Needed: a rudder for a drone's swept fin, 120 a year, alike for left and right. It sits far behind the balance point, so each gram costs more than a gram of ballast in the nose.

Measure along the hinge line from its foot. The line leans back 19.3 degrees from the fin's height.
- Room along the line: 0 to 264 mm. The ends are cut square to the fin's height.
- The fin's trailing edge lies 67 mm behind the line at the foot, and 48 at the top. The fin is 16 mm thick at the line at the foot, and 12 at the top. Its rear edge is hollowed out round the line, to a radius of 8.5 mm at the foot and 6.5 at the top.
- Fin lugs, 5 mm thick and 6.4 across, at 86, 161 and 240 mm. A 3 mm pin goes in from the top.
- Drive: a metal hub, 8 mm across, glued in at the foot, up to 10.5 mm. Torque 1.5 N m, 4.5 at stall.
- Travel: 25 degrees each way.
- Rain must run out.

Stall torque is the load that counts. The shell is weakest at the lug slots, which cut through its nose. Behind the top one a closed cell of about 210 mm² with a 1.1 mm wall is left, and even all of the torque would load it to only 4,500 / (2 x 210 x 1.1) = 9.7 MPa. Sintered PA12 bears over twice that in shear. So the rudder can be a thin hollow shell, and sintered PA12 makes it in one piece.

It has a round nose about the hinge line and two flat sides. Nose radius falls from 7.7 to 5.7 mm with the fin's thickness.

Material stays solid only where something bears: round the 8.3 mm hub socket, and beside each hinge. The slots for the lugs are 6 mm wide, which leaves 0.5 mm at each face. Between the hinges a thin tube round the 3.3 mm pin hole guides the pin from one lug to the next, as it would otherwise wander in the hollow.

The top is closed but for the pin's hole. The foot is open behind the hub, which lets out loose powder first and rain later.

The model, in CadQuery:

```python
"""Rudder. X is up the fin's height and Y is aft; the foot of the hinge line lies at (18, 178, 0). It is hollow but for its hub, its hinges and a guide for their pin, and drains at its foot."""

import math
import cadquery as cq

BOND = 0.15  # glue line
WALL = 2
EDGE = 0.8
CREST, STRAIGHT = 0.3, 0.6  # thickest place, and where the straight wedge begins, in chords
FIN_THICK = 0.115
FIN_ROWS = [(0, -12, 242), (268, 138, 315)]  # height, leading and trailing edge


def sin(a):
    return math.sin(math.radians(a))


def cos(a):
    return math.cos(math.radians(a))


def half_thickness(u):
    """The aerofoil's thickness at u chords from the nose, as a share of its greatest: a NACA nose and a straight wedge."""
    if u < CREST:
        return (0.2969 * math.sqrt(max(u, 0)) - 0.126 * u - 0.3516 * u ** 2 + 0.2843 * u ** 3 - 0.1015 * u ** 4) / 0.10003
    run = STRAIGHT - CREST
    bow = 1 / (2 * run * (1 - CREST) - run * run)
    return 1 - bow * (u - CREST) ** 2 if u < STRAIGHT else 2 * bow * run * (1 - u)


def half_wedge(back, thick):
    """Half the thickness of the straight wedge, that far ahead of the trailing edge."""
    return EDGE + back * thick / 2 * half_thickness(STRAIGHT) / (1 - STRAIGHT)


def mix(a, b, share):
    return a + (b - a) * share


HINGE_D = 3

RUDDER_FOOT = (18, 178)
RUDDER_SWEEP = 19.3
RUDDER_IN_FIN = cq.Plane(
    origin=(*RUDDER_FOOT, 0),
    xDir=(-sin(RUDDER_SWEEP), cos(RUDDER_SWEEP), 0),
    normal=(cos(RUDDER_SWEEP), sin(RUDDER_SWEEP), 0),
)  # Z up the hinge, X aft
RUDDER_HINGES, RUDDER_WIRE = (86, 161, 240), (70, 256)
FIN_TOP = FIN_ROWS[1][0]


def hinge(z):
    """A workplane square to the hinge line, that far up it."""
    return cq.Workplane(RUDDER_IN_FIN).workplane(offset=z)


def block(xs, ys, zs):
    """A box in the hinge's frame."""
    return (
        hinge(zs[0])
        .moveTo(xs[0], ys[0])
        .box(xs[1] - xs[0], ys[1] - ys[0], zs[1] - zs[0], centered=False)
    )


def slab(low, high):
    """All of the fin between two heights."""
    return cq.Workplane("YZ", origin=(low, 200, 0)).rect(400, 40).extrude(high - low)


def rudder_nose(z):
    """The rudder's nose radius, that far up the hinge."""
    h, y = RUDDER_FOOT[0] + z * cos(RUDDER_SWEEP), RUDDER_FOOT[1] + z * sin(RUDDER_SWEEP)
    return half_wedge(mix(FIN_ROWS[0][2], FIN_ROWS[1][2], h / FIN_TOP) - y, FIN_THICK) - 0.3


HUB_D = 8
HUB_LONG = 20
RUDDER_WALL = 1.1
HUB_FOOT = -10 + 0.5  # up the hinge


def outline(z, wall=0):
    """A round nose about the hinge and two flats to the trailing edge; with a wall, the room inside."""
    h, y = RUDDER_FOOT[0] + z * cos(RUDDER_SWEEP), RUDDER_FOOT[1] + z * sin(RUDDER_SWEEP)
    slope = (FIN_ROWS[1][2] - FIN_ROWS[0][2]) / FIN_TOP
    chord = (FIN_ROWS[0][2] + slope * h - y) / (cos(RUDDER_SWEEP) + slope * sin(RUDDER_SWEEP))
    nose = rudder_nose(z)
    lean = math.degrees(math.asin((nose - EDGE) / chord))
    r = nose - wall
    tail = (r - 0.9) / sin(lean) if wall else chord
    top = (r * sin(lean), r * cos(lean))
    end = (tail, (r - tail * sin(lean)) / cos(lean))
    return (
        hinge(z)
        .moveTo(*top)
        .threePointArc((-r, 0), (top[0], -top[1]))
        .lineTo(end[0], -end[1])
        .lineTo(*end)
        .close()
        .val()
    )


room = cq.Workplane(obj=cq.Solid.makeLoft([outline(z, RUDDER_WALL) for z in (-10, 290)], True))
for zs in ((-20, HUB_LONG - 6), *((z - 6, z + 6) for z in RUDDER_HINGES)):
    room = room.cut(block((-20, 6), (-20, 20), zs))
guide_foot = RUDDER_WIRE[0] - WALL
room = room.cut(hinge(guide_foot).circle((HINGE_D + 0.3) / 2 + RUDDER_WALL).extrude(300 - guide_foot))
room = room.intersect(slab(-100, FIN_TOP - 2.5 - WALL))

rudder = (
    cq.Workplane(obj=cq.Solid.makeLoft([outline(-10), outline(290)], True))
    .intersect(slab(RUDDER_FOOT[0] + 1, FIN_TOP - 2.5))
    .cut(room)
    .cut(hinge(HUB_FOOT).circle(HUB_D / 2 + BOND).extrude(HUB_LONG + BOND))
)
for z in RUDDER_HINGES:
    rudder = rudder.cut(block((-12, 3.8), (-12, 12), (z - 3, z + 3)))
rudder = rudder.cut(hinge(RUDDER_WIRE[0]).circle((HINGE_D + 0.3) / 2).extrude(280 - RUDDER_WIRE[0]))

result = rudder
```
